Inside an aluminium sleeve, a sliding contact needs a cylinder that feeds it 200 A at no more than 3.5 A/mm². Zero is the sleeve's floor, outward positive. The sleeve's bore is 24.25 mm. The floor may have a hole up to 20 mm across and 13.5 mm deep.

- The contact's sprung skirt, 20.2 mm free, runs in a 20 mm bore. The skirt is 14.5 mm inside. It rests at +4 and travels 16 mm outward.
- A stop ring with an M21 x 0.75 thread, 6 mm long, ends that travel. Its 24 mm head seats at +50.5. It passes on a single blow of 17 kN.
- A 3/8 in hex key (11.0 mm over corners) must pass along the axis and turn freely.
- The part goes in with contact and stop already fitted. Any tool for it must pass the contact's spring fingers, which stand 12.3 mm apart when free and may open to 12.7 mm.

Hot gas at 3 MPa enters once. 20,000 a year.

Current and the blow together ask for hard-drawn copper: it conducts, and it yields at about 250 MPa. The wall is thinnest at the stop's thread, (24² − 21²) × π/4 = 106 mm², so 17 kN makes 160 MPa. Annealed copper would stretch.

An M20 x 1 tail pulls the shoulder onto the sleeve's floor. At 30 N·m the clamp is about 7.5 kN on 116 mm², which 200 A crosses at 1.7 A/mm². A relief behind the thread lets the shoulder seat.

The tightening tool must come through the contact, so the tail has an 11.2 mm hexagon for a 7/16 in key with its corners eased to 12.7 mm. The fitter's smaller key turns freely in the same hole. A 60 degree funnel, 14.5 mm at its mouth, guides both keys and gives the gas room behind the piston. The ledge round it is the piston's rest.

It is turned from bar in two set-ups, broached and tinned. A second relief ends the stop's thread.

The model, in CadQuery:

```python
"""Contact holder. The piston's cylinder. Its threaded tail clamps its shoulder on the sleeve's floor; the funnel is gas chamber and lead-in for the keys.
Z = 0 is the tail's end, 12 mm below the sleeve's floor, and +Z points outward. The _AT stations count from a point 78 mm below that floor."""

from math import cos, radians, tan
import cadquery as cq

HOLDER_AT = 66
FLOOR_AT = 78  # the sleeve's floor
PISTON_AT = 82
EDGE, LEAD = 0.3, 1  # lead-ins are EDGE deep and LEAD long
THREAD_LEAD = 0.7  # chamfer at a thread's start
TAIL_D = 20
STROKE = 16
CYLINDER_D = 20
SKIRT_BORE = 14.5
BARREL_L = 19
STOP_AT = PISTON_AT + BARREL_L + STROKE
CRUSH_L = 4
STOP_THREAD_D = 21
STOP_THREAD_L = 7.5
STOP_HEAD_Z = CRUSH_L + STOP_THREAD_L
RELIEF_W = 1.5
HOLDER_D, HOLDER_L = 24, STOP_AT + STOP_HEAD_Z - HOLDER_AT
TAIL_L, TAIL_RELIEF_D, TAIL_RELIEF_W = FLOOR_AT - HOLDER_AT, 18.6, 2
HOLDER_AF = 11.2  # ASME B18.3 socket for the maker's 7/16 in key; the fitter's 3/8 in key turns freely in it
FUNNEL_ANGLE = 60
FUNNEL_L = SKIRT_BORE / 2 / tan(radians(FUNNEL_ANGLE / 2))
LEDGE_Z = PISTON_AT - HOLDER_AT
HOLDER_RELIEF_Z = HOLDER_L - STOP_THREAD_L - RELIEF_W


def half_section(*corners):
    """A section to revolve about Z, through corners (diameter, z)."""
    return cq.Workplane("XZ").polyline([(d / 2, z) for d, z in corners]).close()


relief = TAIL_L - TAIL_RELIEF_W
holder = (
    half_section((0, 0), (TAIL_D - 2 * THREAD_LEAD, 0), (TAIL_D, THREAD_LEAD), (TAIL_D, relief),
                 (TAIL_RELIEF_D, relief), (TAIL_RELIEF_D, TAIL_L), (HOLDER_D - 2 * EDGE, TAIL_L),
                 (HOLDER_D, TAIL_L + LEAD), (HOLDER_D, HOLDER_L), (0, HOLDER_L))
    .revolve(360, (0, 0, 0), (0, 1, 0))
    .faces(">Z").workplane(origin=(0, 0, HOLDER_L)).hole(CYLINDER_D, HOLDER_L - LEDGE_Z)
    .faces(">Z").workplane(origin=(0, 0, HOLDER_L)).hole(STOP_THREAD_D, HOLDER_L - HOLDER_RELIEF_Z)
)
funnel = (
    half_section((0, LEDGE_Z - FUNNEL_L), (SKIRT_BORE, LEDGE_Z), (0, LEDGE_Z))
    .revolve(360, (0, 0, 0), (0, 1, 0))
)
socket = cq.Workplane("XY").polygon(6, HOLDER_AF / cos(radians(30))).extrude(LEDGE_Z)

result = holder.cut(funnel).cut(socket)
```
